Soft foam forms the chest of a large display insect. Inside, this part keeps the foam's shape and ties it to the steel spine.

What it must suit, measured from the spine's axis:
- The spine is a 40 mm square tube that runs through the chest, so its top face lies 20 mm up.
- At this place the foam's outside is 127 mm to each side and 163 mm up. At least 8 mm of foam must remain outside the steel.
- The foam is glued to it and should be held round its sides and top.
- Of a visitor's 150 N push on the back, this part takes half, 75 N downward, without a set. A second support takes the rest.
- A motor and cables fill the middle, which must stay open.
- The yearly need is 20.

An arch of round rod follows the foam and leaves the middle free. One 6 mm mild steel rod is bent to a half circle of 114 mm radius, and two 12 mm bends turn its ends inward to a straight foot.

The foot lies across the spine's top, where it can be welded along both its sides. The rod's two ends meet there as well, so the hoop closes over the spine.

With the foot in place, the steel reaches 117 mm to each side and 152 mm up. That leaves about 10 mm of foam outside it.

Taken as a ring, the hoop bends with 0.318 × 75 × 0.114 = 2.7 N·m under the push. Over the rod's 21 mm³ this is 128 MPa of 235. Bending needs no tooling of its own.

The model, in CadQuery:

```python
"""Front thorax hoop. X runs across the spine and Y up; the origin is the middle of the foot's centre line, 23 mm above the spine's axis."""

import cadquery as cq

CAGE_ROD, CAGE_BEND = 6, 12  # the rod's diameter, and the radius of the two bends at the foot
THORAX_HOOPS = {"front": (-372, 114), "rear": (-278, 88)}  # place along the spine (not used here), radius of the arch


def thorax_hoop_path(which):
    """An arch whose straight foot lies across the spine, where its ends meet."""
    r = THORAX_HOOPS[which][1]
    return (
        cq.Workplane("XY")
        .moveTo(0, 0)
        .lineTo(r - CAGE_BEND, 0)
        .tangentArcPoint((r, CAGE_BEND), relative=False)
        .tangentArcPoint((0, CAGE_BEND + r), relative=False)
        .tangentArcPoint((-r, CAGE_BEND), relative=False)
        .tangentArcPoint((-r + CAGE_BEND, 0), relative=False)
        .lineTo(-0.2, 0)
    )


which = "front"

hoop = cq.Workplane("YZ").circle(CAGE_ROD / 2).sweep(thorax_hoop_path(which), clean=False)

result = hoop
```
